A prosthetic finger is driven, and held without current, by a worm on a bronze wheel. Please design the worm.

The wheel has 23 right-hand teeth of module 0.6 with 20 degree flanks, is 4.5 mm wide, and its rim is hollowed to fit the worm. The axes cross at right angles, 10.4 mm apart. Taking the wheel's axis as height zero, a thrust washer supports the worm at -5.4 mm and a bush's flange faces it at +3.5 mm. The chamber around it is 9.2 mm wide. The spindle through it is 4 mm in diameter with a flat 1.6 mm from its axis, and must not take thrust.

At stall the wheel gives 2.5 N m. The worm turns at about 290 rpm in grease, with a friction of about 0.11. The finger must never push it back. 600 are needed each year.

The wheel's pitch radius is 23 x 0.6 / 2 = 6.9 mm, which leaves the worm a pitch diameter of 7 mm. With one start the lead angle is atan(0.6 / 7) = 4.9 degrees. Friction of 0.11 on 20 degree flanks holds up to 6.7 degrees, so it locks; two starts, at 9.7 degrees, would not.

Thrust at stall is 2.5 N m / 6.9 mm = 362 N. The bore therefore slides on the spindle, 4.06 mm with a flat, and the lower end stands on the thrust washer. The body is 8.8 mm long, which leaves 0.1 mm under the bush's flange. Between the 5.5 mm root and the bore there is 0.72 mm of wall.

The crest is 8.2 mm, 0.5 mm clear of the chamber on each side. Both ends are bevelled down to short 5.3 mm stubs, so the thread runs out without a thin, sharp first turn.

It is turned from 16MnCr5, broached and case-hardened, so that wear falls on the bronze.

The model, in build123d:

```python
"""Worm."""

import math
from typing import NamedTuple
from build123d import *

class Drive(NamedTuple):
    """A single-start worm on its spindle, and its wheel. z runs along the worm."""
    module: float  # along the worm
    teeth: int
    gaps: range  # those of the wheel's that the worm reaches
    worm_d: float  # at the pitch line
    wheel_width: float
    pin: tuple  # drive pin: diameter, length, distance from the wheel's axis
    seat: tuple  # of the worm on the spindle: diameter, flat
    journal_d: float
    thrust: tuple  # ball bearing: bore, diameter, height, ball
    floor: tuple  # of the base: top, bottom
    bridge: tuple  # of the base: bottom, top

    lead = property(lambda self: math.pi * self.module)
    pitch_r = property(lambda self: self.teeth * self.module / 2)
    wheel_r = property(lambda self: self.pitch_r + DEDENDUM * self.module)
    centres = property(lambda self: self.pitch_r + self.worm_d / 2)
    throat_r = property(lambda self: self.worm_d / 2 - self.module)
    crest_d = property(lambda self: self.worm_d + 2 * self.module)
    root_d = property(lambda self: self.worm_d - 2 * DEDENDUM * self.module)
    root_flat = property(lambda self: self.lead / 2 - 2 * DEDENDUM * self.module * FLANK + BACKLASH / 2)
    stub_d = property(lambda self: self.root_d - 0.2)
    worm_ends = property(lambda self: (self.floor[0] + self.thrust[2], self.bridge[0] - BUSH_FLANGE[1] - 0.1))
    journal_seat = property(lambda self: self.journal_d + 2 * BUSH_WALL)


FLOOR_TOP, FLOOR_BOTTOM, BRIDGE_BOTTOM, BRIDGE_TOP, DOWEL_D, DRIVE_PIN_R = -9.4, -15, 4, 7, 2, 4.15
FINGER_DRIVE = Drive(module=0.6, teeth=23, gaps=range(-7, 2), worm_d=7, wheel_width=4.5, pin=(DOWEL_D, 10, DRIVE_PIN_R), seat=(4, 1.6), journal_d=5, thrust=(4, 9, 4, 1.6),
                     floor=(FLOOR_TOP, FLOOR_BOTTOM), bridge=(BRIDGE_BOTTOM, BRIDGE_TOP))
FLANK, DEDENDUM, BACKLASH, GAP_FLOOR = math.tan(math.radians(20)), 1.25, 0.06, 0.36  # the dedendum and half the floor of a wheel's gap are in modules
WORM_STUB = 0.4
WORM_BEVEL = 1
WHEEL_EDGE = 0.2
SHAFT_D = 3
SHAFT_FLAT = 1.2
FLAT_PLAY = 0.06
SOCKET_DEPTH, SPINDLE_EDGE = 4, 0.2
SLIP = 0.05
BUSH_WALL = 0.5
BUSH_FLANGE = (5.5, 0.5)
BUSH_D, LINK_EYE_D = (d + 2 * BUSH_WALL for d in (3, DOWEL_D))
PILOT_DEPTH = 1.2
PIVOT_D = 3
PIVOT_PLAY = 0.04
LEAD_IN = 0.3
BASED = (Align.CENTER, Align.CENTER, Align.MIN)
HANGING = (Align.CENTER, Align.CENTER, Align.MAX)


def turned(point, angle):
    c, s = math.cos(math.radians(angle)), math.sin(math.radians(angle))
    return point[0] * c - point[1] * s, point[0] * s + point[1] * c


def block(x0, x1, y0, y1, z0, z1):
    return Solid.make_box(x1 - x0, y1 - y0, z1 - z0, Plane((x0, y0, z0)))


def rod(d, start, along, length):
    return Solid.make_cylinder(d / 2, length, Plane(start, z_dir=along))


def bore(d, start, along, length):
    """A hole with a lead-in at its mouth."""
    return rod(d, start, along, length).fuse(Solid.make_cone(d / 2 + LEAD_IN, d / 2, LEAD_IN, Plane(start, z_dir=along)))


def flatted(d, flat, play=0):
    """The section of a shaft with a flat, or of the hole that slides on it."""
    r, flat = (d + play) / 2, flat + play / 2
    half = math.sqrt(r * r - flat * flat)
    return Face(Wire([Edge.make_three_point_arc((flat, half), (-r, 0), (flat, -half)), Edge.make_line((flat, -half), (flat, half))]))


def spindle_steps(drive):
    """Diameter, bottom and top of the upper journal, the worm's seat and the lower journal."""
    low, high = drive.worm_ends
    shoulder = (drive.floor[0] if drive.journal_d > drive.thrust[0] else low) - 0.1
    return [(PIVOT_D - PIVOT_PLAY, high - 0.2, drive.bridge[1] - 0.2), (drive.seat[0], shoulder, high - 0.2), (drive.journal_d - PIVOT_PLAY, drive.floor[1] + PILOT_DEPTH, shoulder)]


def make_worm_spindle(drive):
    """It runs on two round journals, which take the mesh's side load off the gearhead; its foot slides onto the gearhead's shaft."""
    steps = spindle_steps(drive)
    top, foot = steps[0][2], steps[-1][1]
    with BuildPart() as spindle:
        with BuildSketch(Plane.XZ):
            Polygon((0, foot), *(corner for d, low, high in steps[::-1] for corner in ((d / 2, low), (d / 2, high - SPINDLE_EDGE), (d / 2 - SPINDLE_EDGE, high))), (0, top), align=None)
        revolve(axis=Axis.Z)
        add(block(drive.seat[1], 4, -4, 4, drive.worm_ends[0] - 0.1, top), mode=Mode.SUBTRACT)
        extrude(Pos(0, 0, foot) * flatted(SHAFT_D, SHAFT_FLAT, FLAT_PLAY), amount=SOCKET_DEPTH, dir=(0, 0, 1), mode=Mode.SUBTRACT)
        add(bore(SHAFT_D + FLAT_PLAY, (0, 0, foot), (0, 0, 1), LEAD_IN), mode=Mode.SUBTRACT)
    return spindle.part


def make_worm(drive):
    """Single start, right hand; it slides on the spindle's flat, so that its thrust goes to the bearing."""
    root, tip, flat, (bottom, top) = drive.root_d / 2, drive.crest_d / 2 + 0.1, drive.root_flat / 2, drive.worm_ends
    mouth = flat + (tip - root) * FLANK
    gap = Face(Wire.make_polygon([(0, -root, -flat), (0, -tip, -mouth), (0, -tip, mouth), (0, -root, flat)]))
    turn = Solid.sweep(gap, Rot(0, 0, -90) * Wire([Edge.make_helix(drive.lead, drive.lead, root)]), is_frenet=True)
    with BuildPart() as worm:
        with BuildSketch(Plane.XZ):
            stub, crest, low, high = drive.stub_d / 2, drive.crest_d / 2, bottom + WORM_STUB, top - WORM_STUB
            Polygon((0, bottom), (stub, bottom), (stub, low), (crest, low + WORM_BEVEL), (crest, high - WORM_BEVEL), (stub, high), (stub, top), (0, top), align=None)
        revolve(axis=Axis.Z)
        for k in range(-4, 2):
            add(Pos(0, 0, (k + 0.5) * drive.lead) * turn, mode=Mode.SUBTRACT)
        extrude(flatted(*drive.seat, FLAT_PLAY), amount=10, both=True, mode=Mode.SUBTRACT)
    return worm.part


def throat(drive):
    """The rim of a wheel's blank, as (radius, z): it is hollowed to the worm's root."""
    half, r = drive.wheel_width / 2, drive.wheel_r
    lip = math.sqrt(drive.throat_r ** 2 - (drive.centres - r) ** 2)
    return [(r - WHEEL_EDGE, half), (r, half - WHEEL_EDGE), (r, lip), (drive.centres - drive.throat_r, 0), (r, -lip), (r, WHEEL_EDGE - half), (r - WHEEL_EDGE, -half)]


def tooth_gap(drive):
    """What the worm's thread sweeps out of a wheel, on +y. In each plane across the wheel's axis the thread is a rack that rolls on the pitch circle."""
    rise, pitch_r, middle = drive.lead / math.tau, drive.pitch_r, drive.worm_d / 2

    def flank(side, y, z):
        r = math.hypot(inward := drive.centres - y, z)
        along = rise * math.atan2(z, inward) + side * (drive.lead / 4 + BACKLASH / 4 + (middle - r) * FLANK)
        contact = (pitch_r - y) / (rise * z / r ** 2 + side * FLANK * inward / r)
        return (*turned((-contact, y), math.degrees((along - contact) / pitch_r)), z)

    sections = []
    for z in (k * (drive.wheel_width + 0.2) / 6 for k in range(-3, 4)):
        crest, root = (drive.centres - math.sqrt((middle + depth * drive.module) ** 2 - z * z) for depth in (1, DEDENDUM))
        left, right = ([flank(side, crest + (drive.wheel_r + 0.05 - crest) * k / 5, z) for k in range(6)] for side in (1, -1))
        floor = [(*turned((0, root), math.degrees(rise * math.asin(z / middle) / pitch_r + side * GAP_FLOOR * drive.module / root)), z) for side in (1, -1)]
        sections.append(Wire([Edge.make_spline([floor[0], *left]), Edge.make_line(left[-1], right[-1]), Edge.make_spline([*right[::-1], floor[1]]), Edge.make_line(floor[1], floor[0])]))
    return Solid.make_loft(sections)


def make_worm_wheel(drive, outline=None):
    """Its axis is z; a tooth gap and the drive pin lie on +y."""
    # only the gaps that the worm reaches are cut, one by one with a disc cutter
    rim, gap = throat(drive), tooth_gap(drive)
    with BuildPart() as wheel:
        with BuildSketch(Plane.XZ):
            with BuildLine():
                Polyline(*rim[4:], (BUSH_D / 2, rim[-1][1]), (BUSH_D / 2, rim[0][1]), *rim[:3])
                ThreePointArc(*rim[2:5])
            make_face()
        revolve(axis=Axis.Z)
        if outline:
            extrude(outline, amount=drive.wheel_width, both=True, mode=Mode.INTERSECT)
        for k in drive.gaps:
            add(Rot(0, 0, k * 360 / drive.teeth) * gap, mode=Mode.SUBTRACT)
        with Locations((0, drive.pin[2])):
            Hole((drive.pin[0] + SLIP) / 2)
    return wheel.part


def make_thrust_seat(drive):
    """Housing washer and balls of the thrust bearing."""
    hole, d, height, ball = drive.thrust
    with BuildPart() as seat:
        Cylinder(d / 2, (height - ball) / 2 + 0.1, align=BASED)
        with Locations((0, 0, height / 2)), PolarLocations((d + hole) / 4, hole + 2):
            Sphere(ball / 2)
        Hole(hole / 2 + 0.1)
    return seat.part


def make_thrust_washer(drive):
    hole, d, height, ball = drive.thrust
    with BuildPart() as washer:
        Cylinder(d / 2 - 0.1, (height - ball) / 2 - 0.01, align=HANGING)
        Hole(hole / 2 + 0.01)
    return washer.part


worm, spindle, wheel, thrust_seat, thrust_washer = (make(FINGER_DRIVE) for make in (make_worm, make_worm_spindle, make_worm_wheel, make_thrust_seat, make_thrust_washer))

result = worm
```
